All the electrics of a machine, about 13 kg, go on one panel that is wired on the bench and then hung in a cabinet 897 × 1,067 mm inside. 40 a year.

Datum: panel centre, seen from the front; x right, y up, in mm.

- Six M6 spacers behind, 20 long: x ±320; y 443, 33, −447.
- Cable entries, to be reached through the panel, lock nuts 42 across: (−280, −165), (−6, −165), (−200, −430), (0, −430). A connector sits over each, M4 at ±35 in y.
- Seven drives from x = −290 in steps of 62, inverter x = 220, resistor x = 300: all y = 280, M4 at ±82.
- Supply (100, 20), M4 at ±87; filter (230, 20), ±57.
- Controller (−150, 20): press-in posts of 4.2 at x −105, 0, 105; y ±45.
- Device rail y = −320, M4 at x ±235.

Cases should be earthed through the panel. Only the front can be reached.

Since nobody can hold a nut behind it, the panel itself must take the threads. At 6 mm thick it gives an M4 screw more than eight turns, and it carries 13 kg on six spacers without ribs.

It is laser-cut from aluminium sheet, 720 × 960 mm with 5 mm corner radii. That covers every device and leaves room round the edge for wiring. Steel of the same thickness would weigh nearly three times as much, which matters when the loaded panel is lifted in. I leave it uncoated, so that each metal case touches bare metal and is earthed by its own screws.

That only works if the panel itself is earthed. Its spacers stand on the cabinet's paint, which is no sure bond, so without an earth wire a fault in one device could make every case live. The panel therefore has a hole for that wire alone, tapped M6 right through at (−300, −320), beyond the rail's left end. I ask whoever wires the panel to bring the wire there from the mains earth terminal, no thinner than the mains wires.

The laser cuts the outline, six 6.6 mm holes for the spacers, and the four 50 mm openings, through which the 42 mm lock nuts can be reached. The smaller holes are drilled: 32 tapped M4 right through, the one tapped M6 for the earth wire, and six of 4.2 mm for the controller's posts.

The model, in FreeCAD:

```python
"""Mounting panel."""

import FreeCAD as App
import Part
from FreeCAD import Vector

DOWN = Vector(0, 0, -1)


def both(size):
    return (-size, size)


def grid(xs, ys, zs):
    """Every point of the given coordinates; each is one number or several."""
    many = lambda v: v if isinstance(v, (tuple, list, range)) else (v,)
    return [Vector(x, y, z) for x in many(xs) for y in many(ys) for z in many(zs)]


CLEARANCE = {3: 3.4, 4: 4.5, 5: 5.5, 6: 6.6, 8: 9}
CABINET_SPACERS = grid(both(320), (443, 33, -447), 0)
CABINET_ENTRIES = grid((-280, -6), -165, 0) + grid((-200, 0), -430, 0)
PANEL = (720, 960, 6)
SERVO_DRIVE, INVERTER, POWER_SUPPLY, MAINS_FILTER, HARNESS_BLOCK = (42, 150, 130), (90, 150, 135), (100, 160, 42), (60, 100, 45), (56, 56, 30)
DRIVES_AT = [Vector(-290 + 62 * k, 280, 0) for k in range(7)]
INVERTER_AT, SUPPLY_AT, FILTER_AT, BOARD_AT = Vector(220, 280, 0), Vector(100, 20, 0), Vector(230, 20, 0), Vector(-150, 20, 0)
BRAKING_RESISTOR, RESISTOR_AT = (40, 150, 30), Vector(300, 280, 0)
DIN_RAIL_AT = Vector(0, -320, 0)
DIN_SCREWS = grid(both(235), 0, 0)
BOARD_HOLES = grid((-105, 0, 105), both(45), 0)
PANEL_EARTH = Vector(-300, -320, 0)  # for the wire from the mains earth terminal


def recess(shape, points, way, d, depth):
    """A round pocket or window that is milled, turned or laser-cut."""
    return shape.cut([Part.makeCylinder(d / 2, depth, p, way) for p in points])


def drilled(shape, points, way, d, depth):
    return recess(shape, points, way, d, depth)


def tapped(shape, points, way, size, depth):
    """A thread at its major diameter."""
    return recess(shape, points, way, size, depth)


def rounded_box(width, depth, z0, z1, radius):
    box = Part.makeBox(width, depth, z1 - z0, Vector(-width / 2, -depth / 2, z0))
    upright = [e for e in box.Edges if e.BoundBox.ZLength > (z1 - z0) / 2]
    return box.makeFillet(radius, upright)


def ears(size):
    return grid(0, both(size[1] / 2 + 7), 0)


def panel_units():
    return ([("Servo drive", SERVO_DRIVE, at) for at in DRIVES_AT] + [("Harness connector", HARNESS_BLOCK, at) for at in CABINET_ENTRIES]
            + [("Spindle inverter", INVERTER, INVERTER_AT), ("Braking resistor", BRAKING_RESISTOR, RESISTOR_AT), ("Power supply", POWER_SUPPLY, SUPPLY_AT), ("Mains filter", MAINS_FILTER, FILTER_AT)])


wide, high, thick = PANEL
part = rounded_box(wide, high, -thick, 0, 5)
part = recess(part, CABINET_SPACERS, DOWN, CLEARANCE[6], thick)
part = recess(part, CABINET_ENTRIES, DOWN, 50, thick)
part = drilled(part, [BOARD_AT + p for p in BOARD_HOLES], DOWN, 4.2, thick)
part = tapped(part, [at + p for _, size, at in panel_units() for p in ears(size)] + [DIN_RAIL_AT + p for p in DIN_SCREWS], DOWN, 4, thick)
part = tapped(part, [PANEL_EARTH], DOWN, 6, thick)

result = part
Part.show(result)
```
